On the right flank of an indoor sweeping robot, this piece ties the base, the lid and the outer skins together above the drive wheel, and takes the wheel spring's thrust. With x outward from the machine's centre, y rearward from the wheel axle and z up from the floor (mm), it stands on two M6 spacers at (232, −30) and (232, 8), z 165; a spring pushes up at (232, 41), z 165, with up to 240 N round an M6 bolt; the lid lies on it at z 393, with M4 screws from above at (262, −20) and (262, 48); and the skins lie against x 277, with M3 screws at y −53 (z 245, 306), y 0 and 52 (z 181, 244) and y −27 and 55 (z 302). A 68 x 42 mm hatch box passes through at y 14, z 302, a duct fills the space ahead of y −47 below z 221, the wheel slide begins at y 70, and 200 are needed a year.

Three faces have to be joined: a shelf at z 165, a wall at x 277 and a lid seat at z 393. One laser-cut blank of 3 mm S235 with two bends gives all three, with no weld.

The shelf is 62 mm wide. The spring pushes 33 mm behind the nearer spacer screw, so 240 N make 7.9 N m. Taken as a flat strip, less the 6.6 mm hole, the shelf sees 95 MPa, and the wall bent up from it stiffens it further.

The eight skin and hatch holes are tapped M3 straight into the wall, six turns each. The lid's screws come from above, where no spanner reaches a nut, so the 27 mm top flange takes two clinch nuts.

A notch removes the front lower corner up to z 230 and back to y −44, clear of the duct. The hatch opening is 69 x 43 mm. The piece ends at y 67, 3 mm short of the wheel slide.

CAD program (build123d, mm):

```python
"""Right upright, mirrored from the left one: outward is -x here; y and z run as in the brief."""

import math
from build123d import *

def tan(angle):
    return math.tan(math.radians(angle))


UP = (0, 0, 1)
DOWN = (0, 0, -1)
LEFT = (1, 0, 0)
AFT = (0, 1, 0)
SIDES = (1, -1)
CUT = Mode.SUBTRACT
CLEAR = {3: 3.4, 4: 4.5, 5: 5.5, 6: 6.6}  # clearance holes
CLINCH = {3: (4.2, 6.3, 1.5), 4: (5.4, 7.9, 2)}  # self-clinching nuts: hole, body, height
WALL = 3
HALF = 280
DRAFT, DRAFT_Y = 1, -60  # the formed shells narrow toward the nose
SEAM_Y = -42
REAR_Y, REAR_R = 292, 225
LID_Z = 397
LID_T = 4
DOOR_Z = 224
SIDE_SCREW_Y = -53
SHELL_SCREW_Z = (245, 306)
SKIN_SCREW_Y, SKIN_SCREW_Z = (0, 52), (181, 244)
HATCH_Y = 14
HATCH_Z = 302
HATCH_FLANGE = 1.5
HATCH_WELL = (68, 42, 30)
HATCH_SCREW_PITCH = 82
BASE_Z = 135
FRAME_T, FRAME_TOP = 3, LID_Z - LID_T
SPACER_H, UPRIGHT_SPACER_Y = 30, (-30, 8)
SHELF_Z = BASE_Z + SPACER_H
ARM_X = 232
SPRING_Y = 41


def aim(point, axis=UP, across=None):
    """A place at point whose z runs along axis."""
    return Location(Plane(point, x_dir=across or (AFT if abs(Vector(axis).normalized().X) > 0.999 else Vector(LEFT) - Vector(axis).normalized() * Vector(axis).normalized().X), z_dir=axis))


def side_x(y):
    """Half width of the lower front shell."""
    return HALF + (y - DRAFT_Y) * tan(DRAFT)


REAR_CORNER = (HALF - REAR_R, REAR_Y - REAR_R)
HATCHES = [aim((s * HALF, HATCH_Y, HATCH_Z), (s, 0, 0), (0, s, 0)) for s in SIDES]


def behind(places, grip):
    """Where the nuts of these screws stand."""
    return [p * aim((0, 0, -grip), DOWN) for p in places]


SHELL_SCREWS = [aim((s * side_x(SIDE_SCREW_Y + 2), SIDE_SCREW_Y, z), (s, 0, 0)) for s in SIDES for z in SHELL_SCREW_Z]
SKIN_SCREWS = [aim((s * HALF, y, z), (s, 0, 0)) for s in SIDES for y in SKIN_SCREW_Y for z in SKIN_SCREW_Z]
HATCH_SCREWS = [h * Pos(s * HATCH_SCREW_PITCH / 2, 0, HATCH_FLANGE) for h in HATCHES for s in SIDES]
LID_FRAME_SCREWS = [aim((s * x, y, LID_Z)) for x, y in ((262, -20), (262, 48), (120, -115), (120, 155)) for s in SIDES]
UPRIGHT_SCREWS = [aim((s * ARM_X, y, SHELF_Z + FRAME_T)) for s in SIDES for y in UPRIGHT_SPACER_Y]
DROOP_BOLTS = [aim((s * ARM_X, SPRING_Y, SHELF_Z + FRAME_T)) for s in SIDES]
LID_NUTS = behind(LID_FRAME_SCREWS, LID_T + FRAME_T)


def rod(places, d, z0, z1, mode=Mode.ADD, draft=0):
    """A cylinder from z0 to z1 along the z of each place; with draft, it narrows toward z1."""
    with Locations(*[(p if isinstance(p, Location) else Pos(*p)) * Pos(0, 0, (z0 + z1) / 2) for p in places]):
        radii = (d / 2, d / 2 - abs(z1 - z0) * tan(draft))[::1 if z1 > z0 else -1]
        Cone(*radii, abs(z1 - z0), mode=mode) if draft else Cylinder(d / 2, abs(z1 - z0), mode=mode)


def drill(places, d, depth, above=0):
    rod(places, d, above, -depth, CUT)


def window(places, w, h, r, z0, z1, mode=CUT, draft=0):
    """A rounded rectangle from z0 to z1 along the z of each place; with draft, it narrows toward z1."""
    with BuildSketch() as outline:
        SlotOverall(w, h) if 2 * r == h else RectangleRounded(w, h, r) if r else Rectangle(w, h)
    for p in places:
        place = (p if isinstance(p, Location) else Pos(*p)) * Pos(0, 0, z0) * Rot(180 * (z1 < z0), 0, 0)
        extrude(place * outline.sketch, abs(z1 - z0), dir=Plane(place).z_dir, taper=draft, mode=mode)


def beside(path, t):
    """The corners of a path that runs t to the left of this one."""
    points = [Vector(p) for p in path]
    left = [(b - a).normalized().rotate(Axis.Z, 90) for a, b in zip(points, points[1:])]
    return [points[0] + left[0] * t, *[p + (m + n) * (t / (1 + m.dot(n))) for p, m, n in zip(points[1:], left, left[1:])], points[-1] + left[-1] * t]


def folded(path, t, r=None):
    """The section of a bent sheet: path is one of its faces, the metal lies to the left of it, r is the inside radius."""
    r, points, other = r or t, [Vector(p) for p in path], beside(path, t)
    with BuildSketch() as strip:
        Polygon(*points, *other[::-1], align=None)
        for a, p, b, q in zip(points, points[1:], points[2:], other[1:]):
            for corner, radius in zip((p, q) if (p - a).cross(b - p).Z > 0 else (q, p), (r + t, r)):
                fillet(strip.vertices().sort_by_distance(corner)[0], radius)
    return strip.sketch


def make_left_upright():
    with BuildPart() as upright:
        outer = HALF - WALL
        with BuildSketch(Plane.XZ.offset(-DRAFT_Y)):
            add(folded([(ARM_X - 17, SHELF_Z), (outer, SHELF_Z), (outer, FRAME_TOP), (outer - 27, FRAME_TOP)], FRAME_T))
        extrude(amount=DRAFT_Y - REAR_CORNER[1])
        window([aim((outer, SEAM_Y - 2 - 50, DOOR_Z + 6 - 50), LEFT)], 100, 100, 3, -100, 1)  # room for the duct
        window(HATCHES[:1], HATCH_WELL[0] + 1, HATCH_WELL[1] + 1, 6, -10, 0)
        drill(SHELL_SCREWS + SKIN_SCREWS + HATCH_SCREWS, 3, 9)
        drill(LID_NUTS[:4], CLINCH[4][0], FRAME_T)
        drill(UPRIGHT_SCREWS + DROOP_BOLTS, CLEAR[6], FRAME_T)
    return upright.part


with BuildPart() as upright:
    add(mirror(make_left_upright(), Plane.YZ, mode=Mode.PRIVATE))

result = upright.part
```
